Job: a buoyancy block for the fore part of a survey craft's deck. The bow already floats high enough, so the block should lift little at rest but give reserve when the bow dips.

Take heights from the tops of the two stringers it stands on; these are 30 mm wide, at y ±240. The waterline at rest is 70 mm up. Cross frames close the space fore and aft, 148 mm apart. Overhead, the cover's underside is 179 mm up and flat to y ±180, then rounds down with a 106 mm radius centred 73 mm up. Two 16 mm holes in its shoulders let air out.

One webbing strap, 25 × 1.2 mm, girds block and stringers at mid-length. Its buckle is 44 mm long and 9 mm thick. The block is wet all its life. Twelve a year.

Closed-cell polyethylene foam of about 150 kg/m³ takes up little water and cuts easily, so the block is sawn from stock with no mould.

It is 147.6 mm long, which leaves 0.2 mm at each frame, and 568 mm wide. At 177 mm high it stays 2 mm under the cover, enough for the strap. The upper edges are bevelled by 100 mm. That fits the block inside the round shoulders and leaves nearly 30 mm at mid-bevel, where the buckle lies.

A channel 330 mm wide and 70 mm high runs through the underside, up to the waterline. It removes 3.4 litres, or about 3 kg of lift at rest once it floods, and leaves the foam above it for when the bow dips. The two feet still stand fully on the stringers. With a closed roof the channel could hold its air, as 0.2 mm at the frames is less than a saw keeps to. The trapped air would lift 3.4 × 1.025 = 3.5 kg at rest and undo the saving. So a 10 mm hole runs from the channel's roof up through the top, at y 0 and 30 mm from the after end, 26 mm clear of the strap. It opens above the waterline, into the 2 mm under the cover, from where the air reaches the holes in the shoulders. The whole block is 10 litres, and lifts 10 × (1.025 - 0.15) = 8.7 kg when submerged.

The model, in FreeCAD:

```python
"""Plain foam."""

import FreeCAD as App
import Part
from FreeCAD import Vector

STRINGER = (30, 30, 3)
STRINGER_Z = 352
FRAME_X = (830, 1380, 1850, 2250, 2572, 2740)
FRAME_T = 20
DECK = 565
WALL = 4
FOAM_Z, FOAM_HALF, FOAM_PLAY = STRINGER_Z + STRINGER[1], 284, 0.2
STRAP_ROOM = 2

FOAM_H = DECK - WALL - STRAP_ROOM - FOAM_Z
FOAM_BEVEL = 100
FOAM_SECTION = [
    (FOAM_HALF, 0),
    (FOAM_HALF, FOAM_H - FOAM_BEVEL),
    (FOAM_HALF - FOAM_BEVEL, FOAM_H),
    (-(FOAM_HALF - FOAM_BEVEL), FOAM_H),
    (-FOAM_HALF, FOAM_H - FOAM_BEVEL),
    (-FOAM_HALF, 0),
]
FOAM_GAP = FRAME_T / 2 + FOAM_PLAY
HOLLOW_AIR_D, HOLLOW_AIR_X = 10, 30  # the hollow's air hole, and its distance from the after end, clear of the strap

start, end = FRAME_X[4] + FOAM_GAP, FRAME_X[5] - FOAM_GAP
length = end - start
hollow = (330, 70)  # width, height; hollow up to the waterline, so that it lifts the bow less

points = [Vector(0, y, z) for y, z in FOAM_SECTION]
section = Part.Face(Part.makePolygon(points + points[:1]))
block = section.extrude(Vector(length, 0, 0))

block = block.cut(Part.makeBox(length, hollow[0], hollow[1], Vector(0, -hollow[0] / 2, 0)))
block = block.cut(Part.makeCylinder(HOLLOW_AIR_D / 2, FOAM_H, Vector(HOLLOW_AIR_X, 0, 0)))  # lets the air out, so that the hollow floods

result = block.removeSplitter()
Part.show(result)
```
